- Closes the top of a round toy robot and gives it the sculpted look of a robot vacuum cleaner. 200,000 a year.
- Datum: the body's axis, z = 0 on the shell's ledge, +y forward.
- Shell: opening 194.8 mm across at the ledge, 195 mm at its rim (z = 6). The ledge's inner radius is 94.5 mm. It has six notches 11 mm wide at 30°, 90° and so on; beside each, a catch at radius 97.5 mm ends at z = -11.
- Panel on top: pill-shaped foot, 58 x 128 mm, at z = 6, its rear arc centred on the axis and its outer edge chamfered 0.4 mm. Ahead of the button it is hollow up to z = 14.4. Four 2.4 mm studs at (±19, 14) and (±19, 80) grip from z = 6 to 4.4.
- A cross-shaped button stem, 8.5 mm over arms 1.1 mm thick, slides along the axis.
- Two 10 mm support pillars at (±37, 0) end at z = 9.9. The lid may rest on them only under load.
- A gearbox under the front reaches z = 2.
- Load: a palm, 110 N, at (0, -45). Indoor use.

The lid must drop in without tools, look sculpted and pass a palm's load to the pillars. I mould it in ABS, which takes the shape and can flex at a snap.

- The skin is 1.7 mm thick, measured vertically, and follows the dome and flutes. Square to the flutes' steep flanks that leaves about 1.1 mm, in strips narrow enough for ABS to fill. Inside corners under the dome are rounded.
- The skirt is 97.2 mm in radius, 0.2 to 0.4 mm clear of the opening.
- Six hooks, 10 mm wide and 1.3 mm thick, reach down through the notches. Each barb passes the catch by bending up to 0.7 mm over 11.25 mm: strain 1.5 × 1.3 × 0.7 / 11.25² = 1.1%.
- Over the pillars' middles the underside lies 0.3 mm clear, so they soon share the palm's load.
- A pocket takes the panel with 0.2 mm of play. Its floor is 1.6 mm thick, the studs' grip, and has four 2.6 mm holes and a cross-shaped opening.
- The gate sits on a pip in the pocket, where the panel hides it.

The part in CadQuery (millimetres):

```python
"""Lid. Heights count from the floor: the shell's ledge, z = 0 in the brief, is at LEDGE_Z = 48."""

import math
import cadquery as cq

WALL = 1.6
DRAFT = 1.0
PLAY = 0.2  # running clearance in moulded parts
INSIDE_R = 0.6  # inside corners
CORNER_R = WALL / 2
RIM_Z = 54
OPENING_R = 97.5
LEDGE_Z = 48
LID_R = OPENING_R - 0.3
CREST_Y, CREST_Z, DOME_R = -45, 61, 1600  # the dome's highest point and its radius
LIP_R, LIP_Z, LIP_RUN, LIP_FALL = 96, RIM_Z - 0.2, 3.6, 3.4
CRESCENT_ARC, SCALLOP_ARC = 178, 46  # the stretches of skirt under the crescent and under each side's scallops
LAST_RIDGE = 0.5  # its height above the flat crescent
RIDGE_BLEND = 0.7  # how far the round behind a ridge reaches to each side
SKIN = 1.7  # the underside is the top face, this much lower
FLUTES = [
    ((0, -70.5), (0, -74), (0, -77.5), (0, -81), 0.55, 1),
    ((14, -68.5), (15.5, -71.5), (17, -74.5), (18.5, -78), 0.55, 1),
    ((28, -61.5), (30.5, -64), (33, -66.5), (36, -70), 0.6, 1),
    ((39, -50), (42.5, -52.5), (46.5, -55), (51, -58), 0.7, 1),
    ((47, -36), (52, -38), (57.5, -41), (63.5, -44), 0.8, 1),
    ((52.5, -17), (59.5, -20), (67, -24), (73, -30), 1, 1),
    ((55, 3), (64.5, -1), (74, -8), (80.5, -18), 1.3, 0.9),
    ((56, 25), (68.5, 20), (79.5, 7), (87, -9), 1.9, 0.7),
    ((58.5, 47), (73.5, 38), (85, 19), (93, -3.5), 2.5, 0.4),
    ((65.5, 67), (80.5, 50), (91, 26), (99, 0), 3, 0.1),
    ((77, 84), (88, 57), (99, 30), (110, 3), 3.1, 0),
]
HOOK_COUNT, HOOK_ANGLE, HOOK_W, HOOK_T, BARB, CATCH_Z = 6, 30, 10, 1.3, 0.8, 37
BARB_Z = CATCH_Z - 0.25
LID_GATE, LID_GATE_D = (0, 28), 2.6  # a pip under the panel carries the gate
SHUT_DRAFT = 3  # where steel shuts on steel
PANEL_R = 29
PANEL_SPAN = 70
BUTTON_Z = 65
STEM_W = 8.5
STEM_T = 1.1
STAKES = [(x, y) for x in (-19, 19) for y in (14, 80)]
STAKE_D = 2.4


def lean(height, draft=DRAFT):
    return abs(height) * math.tan(math.radians(draft))


def turned(*corners):
    """A closed outline with corners (radius, height), revolved about the Z axis."""
    return cq.Workplane("XZ").polyline(corners).close().revolve(360, (0, 0, 0), (0, 1, 0))


def fingers(ring, width, top, bottom):
    """What is left of a ring at the lid's hooks."""
    blocks = (
        cq.Workplane("XY", origin=(0, 0, top))
        .polarArray(LID_R, HOOK_ANGLE, 360, HOOK_COUNT)
        .rect(20, width)
        .extrude(bottom - top, taper=SHUT_DRAFT)
    )
    return ring.intersect(blocks)


def dome_z(x, y):
    return CREST_Z - DOME_R + math.sqrt(DOME_R ** 2 - x ** 2 - (y - CREST_Y) ** 2)


def arc_piece(arc, start, end):
    """The stretch of an arc between two fractions of its length."""
    return cq.Edge.makeThreePointArc(*arc.positions([start, (start + end) / 2, end]))


def flute_section(row, side, drop):
    """Across the three flutes and the flat crescent at one station, closed overhead."""
    *plan, hollow, rise = row
    foot = RIM_Z + LAST_RIDGE
    step = (dome_z(*plan[0]) - foot) / 3
    heights = (3 * step, 2 * step * rise, step * rise, 0)
    ridges = [cq.Vector(side * x, y, foot + h - drop) for (x, y), h in zip(plan, heights)]

    def on_flute(k, t):
        return ridges[k] + (ridges[k + 1] - ridges[k]) * t - cq.Vector(0, 0, 4 * hollow * t * (1 - t))

    start = on_flute(0, -0.15)
    away = cq.Vector(ridges[3].x - ridges[2].x, ridges[3].y - ridges[2].y, 0).normalized()
    toe = ridges[3] + (away * 0.7 - cq.Vector(0, 0, 1)) * LAST_RIDGE
    end = toe + away * 25
    corners = [ridges[3], toe, end, cq.Vector(end.x, end.y, BUTTON_Z), cq.Vector(start.x, start.y, BUTTON_Z), start]
    arcs = [
        cq.Edge.makeThreePointArc(a, on_flute(k, 0.5), ridges[k + 1])
        for k, a in enumerate((start, *ridges[1:3]))
    ]
    if drop:  # the underside is rounded behind the two middle ridges
        ends = [RIDGE_BLEND / arc.Length() for arc in arcs]
        first, second, third = (
            arc_piece(arc, end * (k > 0), 1 - end * (k < 2)) for k, (arc, end) in enumerate(zip(arcs, ends))
        )
        arcs = [
            first,
            cq.Edge.makeBezier([first.endPoint(), ridges[1], second.startPoint()]),
            second,
            cq.Edge.makeBezier([second.endPoint(), ridges[2], third.startPoint()]),
            third,
        ]
    return cq.Wire.assembleEdges(arcs + [cq.Edge.makeLine(a, b) for a, b in zip(corners, corners[1:])])


def skirt_r(z):
    """The inside of the lid's skirt at that height."""
    return LID_R - WALL - lean(z - LEDGE_Z)


def skirt_cove(z, radius, middle, arc, slope=0.0):
    """Rounds the corner where the lid's underside meets its skirt at the height z, over an arc about the angle middle; the underside falls inward by slope."""
    fall = math.atan(slope)
    half = math.pi / 4 - fall / 2
    leg, top = radius / math.tan(half), RIM_Z + 1
    corner, foot, toe = (skirt_r(z), z), (skirt_r(z - leg), z - leg), (skirt_r(z) - leg * math.cos(fall), z - leg * math.sin(fall))
    pull = 4 * math.sin(half) / (3 * (1 + math.sin(half)))  # makes the curve a circular round
    toe_pull, foot_pull = (
        tuple(p + (c - p) * pull for p, c in zip(point, corner)) for point in (toe, foot)
    )
    return (
        cq.Workplane("XZ")
        .moveTo(*toe)
        .bezier([toe_pull, foot_pull, foot], includeCurrent=True)
        .lineTo(LID_R, foot[1])
        .lineTo(LID_R, top)
        .lineTo(toe[0] - lean(top - toe[1], 30), top)
        .close()
        .revolve(arc, (0, 0, 0), (0, 1, 0))
        .rotate((0, 0, 0), (0, 0, 1), middle - arc / 2)
    )


def lid_form(inside=False):
    """The lid as a solid: dome, flutes, crescent and the panel's pocket; or the room under it, with rounded corners."""
    drop, inset = (SKIN, WALL) if inside else (0, 0)
    stations = [(row, -1) for row in FLUTES[:0:-1]] + [(row, 1) for row in FLUTES]
    reach, rim = LID_R + 2, LID_R - inset
    pocket_w = 2 * (PANEL_R + PLAY + inset)
    pocket = (
        cq.Workplane("XY", origin=(0, PANEL_SPAN / 2, RIM_Z - inset))
        .slot2D(PANEL_SPAN + pocket_w, pocket_w, 90)
        .extrude(BUTTON_Z - RIM_Z, taper=-DRAFT)
        .faces("<Z")
        .edges()
        .fillet(INSIDE_R + inset)
    )

    far = reach - CREST_Y + 5
    crest, halfway, edge = (
        (CREST_Y + run, dome_z(0, CREST_Y + run) - drop) for run in (0, far / 2, far)
    )
    form = (
        cq.Workplane("YZ")
        .moveTo(*crest)
        .threePointArc(halfway, edge)
        .lineTo(edge[0], LEDGE_Z - 1)
        .lineTo(CREST_Y, LEDGE_Z - 1)
        .close()
        .revolve(360, (CREST_Y, 0, 0), (CREST_Y, 1, 0))
    )
    form = form.intersect(
        cq.Workplane("XY", origin=(0, 0, LEDGE_Z - 1)).circle(reach).extrude(BUTTON_Z - LEDGE_Z + 1)
    )
    form = form.cut(cq.Solid.makeLoft([flute_section(row, side, drop) for row, side in stations]))
    # the lip that the flutes run out against
    lip_z = LIP_Z - drop
    form = form.union(
        turned((LIP_R - LIP_RUN, lip_z - LIP_FALL), (reach - 1, lip_z - LIP_FALL), (reach - 1, lip_z), (LIP_R, lip_z))
    )
    form = form.intersect(
        turned((0, LEDGE_Z), (rim, LEDGE_Z), (rim - lean(BUTTON_Z - LEDGE_Z), BUTTON_Z), (0, BUTTON_Z))
    )
    form = form.cut(pocket)
    if inside:
        # rounds under the dome, first round the pocket and then along the skirt; coves under the crescent and the scallops
        def off_skirt(e):
            return rim - math.hypot(e.positionAt(0.5).x, e.positionAt(0.5).y)

        form = (
            form.faces("%SPHERE")
            .edges()
            .filter(lambda e: abs(e.positionAt(0.5).x) > PANEL_R / 2 and off_skirt(e) > 1)
            .fillet(CORNER_R)
        )
        form = (
            form.edges()
            .filter(
                lambda e: e.positionAt(0.5).y > PANEL_SPAN
                and e.positionAt(0.5).z > LEDGE_Z + 1
                and off_skirt(e) < 0.2
            )
            .fillet(CORNER_R)
        )
        form = form.cut(skirt_cove(RIM_Z - SKIN, CORNER_R, 270, CRESCENT_ARC))
        slope = LIP_FALL / LIP_RUN
        notch_z = lip_z - slope * (LIP_R - skirt_r(lip_z - slope * (LIP_R - skirt_r(lip_z))))
        for middle in (SCALLOP_ARC / 2 - 1, 181 - SCALLOP_ARC / 2):
            form = form.cut(skirt_cove(notch_z, INSIDE_R, middle, SCALLOP_ARC, slope))
    return form


def stem_cross(z, depth, grow=0.0):
    """The stem's cross-shaped section, from the height z down by depth."""
    plane = cq.Workplane("XY", origin=(0, 0, z))
    across = plane.rect(STEM_W + grow, STEM_T + grow).extrude(-depth)
    along = cq.Workplane("XY", origin=(0, 0, z)).rect(STEM_T + grow, STEM_W + grow).extrude(-depth)
    inner = cq.selectors.BoxSelector((-STEM_T, -STEM_T, z - depth), (STEM_T, STEM_T, z))
    return across.union(along).edges(inner).fillet(INSIDE_R - grow / 2)


def make_lid():
    face = LID_R + 0.1
    lid = lid_form().cut(lid_form(inside=True))
    # snap hooks, tapered from the skirt at their roots
    hook_ring = turned(
        (LID_R - WALL, LEDGE_Z),
        (LID_R - HOOK_T, LEDGE_Z - 1),
        (face - HOOK_T + 0.1, BARB_Z - 3),
        (face - 0.2, BARB_Z - 3),
        (face + BARB, BARB_Z - 0.5),
        (face + BARB, BARB_Z),
        (face, BARB_Z),
        (LID_R, LEDGE_Z),
    )
    lid = lid.union(fingers(hook_ring, HOOK_W, LEDGE_Z, BARB_Z - 3))
    gate_h = CREST_Z - RIM_Z
    lid = lid.union(
        cq.Workplane(
            obj=cq.Solid.makeCone(LID_GATE_D / 2 + lean(gate_h), LID_GATE_D / 2, gate_h, cq.Vector(*LID_GATE, RIM_Z))
        )
    )
    # holes for the panel's stakes and the button's stem
    lid = lid.cut(
        cq.Workplane("XY", origin=(0, 0, RIM_Z)).pushPoints(STAKES).circle((STAKE_D + PLAY) / 2).extrude(-WALL)
    )
    return lid.cut(stem_cross(RIM_Z, WALL, 2 * PLAY))


result = make_lid()
```
